In a robot joint's last gear stage, a pinion has to turn a 48-tooth wheel of module 0.8 and 20° at a third of its own speed, 25.6 mm between centres. Heights count up from a lower plate's top: a bush of 10 mm bore runs from -5 to +1 mm, the wheel's teeth from 10 to 17, and an upper plate begins at 19; the motor's 6 mm shaft comes down to 2 mm, with a flat 2.5 mm from its axis over the last 16 mm. Motor and pinion go in together through an 18 mm hole, peak torque is 2.8 N m at up to 40 rpm, the gears run open and greased indoors, and 20 are needed a year.

A third of 48 gives 16 teeth. That is just under the limit for undercutting, so the profile is shifted by +0.3, and the wheel needs -0.3 to keep the centres at 25.6 mm. The tip diameter is 14.9 mm, which passes the 18 mm hole. The lower tooth ends are bevelled to find mesh on the way down.

The tooth force is 2.8 N m / 6.4 mm = 440 N. On a 7 mm face that is roughly 220 MPa at the root, easy for 16MnCr5. Only the teeth are case-hardened, so the bore stays free of the hard case. The quench still takes in the whole pinion and can move the bore by some hundredths, so it is tried on a motor shaft afterwards and lapped if tight, before the journal is ground true to it.

The teeth are 9 mm wide and overlap the wheel by 1 mm at each end. A ground journal below runs in the bush, so the motor shaft isn't overhung. A broached D bore carries the torque, and a set screw in the 11 mm hub only keeps the pinion on. The journal is relieved to 6.5 mm inside, which shortens the broaching.

The model, in FreeCAD:

```python
"""Pinion. z = 0 is the underside of its hub, 2 mm above the lower plate's top."""

import math
import FreeCAD as App
import Part
from FreeCAD import Vector

LEAD_IN = 0.3
SLIP = 0.03
MODULE = 0.8
PINION_TEETH = 16
SHIFT = 0.3
PRESSURE_ANGLE = 20
BACKLASH = 0.06
PINION_W = 9
PINION_HUB_D = 11
PINION_HUB_L = 7
PINION_BUSH, JOURNAL_L, RELIEF_D, TOOTH_LEAD = 10, 7, 6.5, 0.8  # the teeth's ends are bevelled, to slide into mesh
OUTPUT_D = 6
OUTPUT_FLAT = 2.5


def tip_radius(teeth, shift):
    return MODULE * (teeth / 2 + 1 + shift)


def gear_outline(teeth, shift):
    """Involute teeth, the first one on +x."""
    alpha = math.radians(PRESSURE_ANGLE)
    pitch, tip = MODULE * teeth / 2, tip_radius(teeth, shift)
    base, root = pitch * math.cos(alpha), tip - 2.25 * MODULE
    half = (MODULE * (math.pi / 2 + 2 * shift * math.tan(alpha)) - BACKLASH) / (2 * pitch) + math.tan(alpha) - alpha
    rolls = [math.sqrt((tip / base) ** 2 - 1) * i / 5 for i in range(6)]
    flank = [(base * math.hypot(1, roll), half - roll + math.atan(roll)) for roll in rolls]
    step = 2 * math.pi / teeth

    def polar(r, angle):
        return Vector(r * math.cos(angle), r * math.sin(angle), 0)

    edges = []
    for middle in (k * step for k in range(teeth)):
        sides = []
        for side in (-1, 1):
            line = Part.LineSegment(polar(root, middle + side * half), polar(base, middle + side * half))
            curve = Part.BSplineCurve()
            curve.interpolate([polar(r, middle + side * angle) for r, angle in flank])
            sides.append((line, curve))
        (line_up, curve_up), (line_down, curve_down) = sides
        tip_arc = Part.Arc(*[polar(tip, middle + side * flank[-1][1]) for side in (-1, 0, 1)])
        root_arc = Part.Arc(polar(root, middle + half), polar(root, middle + step / 2), polar(root, middle + step - half))
        edges += [c.toShape() for c in (line_up, curve_up, tip_arc, curve_down, line_down, root_arc)]
    return Part.Face(Part.Wire(edges))


def toothed(teeth, shift, width):
    """A wheel on z = 0 whose teeth are bevelled at their upper end."""
    tip = tip_radius(teeth, shift)
    wheel = gear_outline(teeth, shift).extrude(Vector(0, 0, width))
    return wheel.common(Part.makeCone(tip - TOOTH_LEAD + width, tip - TOOTH_LEAD, width))


def shaft(length):
    """The D of the gear motor's shaft."""
    flat = Part.makeBox(OUTPUT_D, OUTPUT_D, length, Vector(OUTPUT_FLAT, -OUTPUT_D / 2, 0))
    return Part.makeCylinder(OUTPUT_D / 2, length).cut(flat)


top = PINION_HUB_L + PINION_W
teeth = toothed(PINION_TEETH, SHIFT, PINION_W)
teeth = teeth.transformed(App.Placement(Vector(0, 0, top), App.Rotation(Vector(1, 0, 0), 180)).toMatrix())

pinion = Part.makeCylinder((PINION_BUSH - SLIP) / 2, JOURNAL_L, Vector(0, 0, -JOURNAL_L))
pinion = pinion.makeChamfer(LEAD_IN, [e for e in pinion.Edges if abs(e.CenterOfMass.z + JOURNAL_L) < 1e-4])
pinion = pinion.cut(Part.makeCylinder(RELIEF_D / 2, JOURNAL_L, Vector(0, 0, -JOURNAL_L)))  # keeps the broached length short
pinion = pinion.fuse(Part.makeCylinder(PINION_HUB_D / 2, PINION_HUB_L))
pinion = pinion.fuse(teeth).removeSplitter()
pinion = pinion.cut(shaft(top))  # the flat carries the torque; the set screw only keeps the pinion on
lead = OUTPUT_D / 2 + LEAD_IN - OUTPUT_FLAT
pinion = pinion.cut(Part.makeCone(OUTPUT_FLAT, OUTPUT_D / 2 + LEAD_IN, lead, Vector(0, 0, top - lead)))
pinion = pinion.cut(Part.makeCylinder(3 / 2, PINION_HUB_D, Vector(0, 0, PINION_HUB_L / 2), Vector(1, 0, 0)))

result = pinion.removeSplitter()
Part.show(result)
```
